A drone's folding propeller has two blades, each turning on an upright pin. A yoke holds the pins' lower ends; this part holds the upper ends.

Positions are from the rotor's axis, heights from the part's underside.
- Pins: 30 mm out on either side, with spigots 7.97 mm across and 2.7 mm high above a shoulder at height 0. Each pulls outward with 1.5 kN at full speed and has an M5 thread in its top.
- Yoke: a middle block 30 × 28 mm, its top at height 0, with four holes for M3 screws on a 24 mm circle at 45° to the line of the pins.
- A 20 mm disc spring round each pin pushes up with 165 N.
- 4,500 rpm, rain; 900 a year.

This is a flat tie between two pins that pull apart, so it is cut from sheet. Laser cutting gives the outline, and the two 8 mm pin holes are then reamed, since a laser edge is too rough for a fit that centres the blades.

I take 3 mm of 7075-T6. The spigot bears over about 2.3 mm of height: 1,500 N / (8 × 2.3) = 82 MPa. Across a pin hole some 17.7 mm of width remains, which gives 28 MPa in tension.

At 86 mm long, the part leaves 9 mm of metal beyond each hole and covers the whole spring. It is 30 mm wide at the middle, round the four 3.4 mm screw holes, and narrows toward rounded ends.

The spigots end 0.3 mm below the top face, so an M5 bolt's head clamps the sheet onto the pin's shoulder. Anodising protects it from rain.

CAD program (FreeCAD, mm):

```python
"""Propeller cap."""

import math
import FreeCAD as App
import Part
from FreeCAD import Vector

CLEAR = {3: 3.4, 4: 4.5, 5: 5.5}
YOKE_L = 86
YOKE_W = 30
YOKE_END = 24
YOKE_BLOCK = 30
CAP_T = 3
PROP_PCD = 24
BLADE_PIVOT = 30
PIN_SPIGOT = 8


def turned(x, y, angle):
    c, s = math.cos(math.radians(angle)), math.sin(math.radians(angle))
    return x * c - y * s, x * s + y * c


def ring(count, r, start=0.0, y=0.0):
    return [turned(r, y, start + 360 * k / count) for k in range(count)]


PROP_HOLES = ring(4, PROP_PCD / 2, 45)
BLADE_HOLES = [(BLADE_PIVOT, 0), (-BLADE_PIVOT, 0)]


def outline(corners):
    """A face through corners (x, y, radius)."""
    points = [Vector(x, y, 0) for x, y, r in corners]
    arcs = []
    for i, point in enumerate(points):
        r = corners[i][2]
        back = (points[i - 1] - point).normalize()
        ahead = (points[(i + 1) % len(points)] - point).normalize()
        half = back.getAngle(ahead) / 2
        reach = r / math.tan(half)
        middle = point + (back + ahead).normalize() * (r / math.sin(half) - r)
        arcs.append((point + back * reach, middle, point + ahead * reach))
    edges = []
    for a, b in zip(arcs, arcs[1:] + arcs[:1]):
        edges.append(Part.Arc(*a).toShape())
        edges.append(Part.LineSegment(a[2], b[0]).toShape())
    return Part.Face(Part.Wire(edges))


def yoke_plan():
    end, block = YOKE_L / 2, YOKE_BLOCK / 2
    half = [(end, YOKE_END / 2 - 1, 10), (block, YOKE_W / 2, 20)]
    half += [(-x, y, r) for x, y, r in reversed(half)]
    return outline(half + [(-x, -y, r) for x, y, r in half])


cap = yoke_plan().extrude(Vector(0, 0, CAP_T))
holes = [Part.makeCylinder(CLEAR[3] / 2, CAP_T + 2, Vector(x, y, -1)) for x, y in PROP_HOLES]
holes += [Part.makeCylinder(PIN_SPIGOT / 2, CAP_T + 2, Vector(x, y, -1)) for x, y in BLADE_HOLES]
cap = cap.cut(holes)

result = cap
Part.show(result)
```
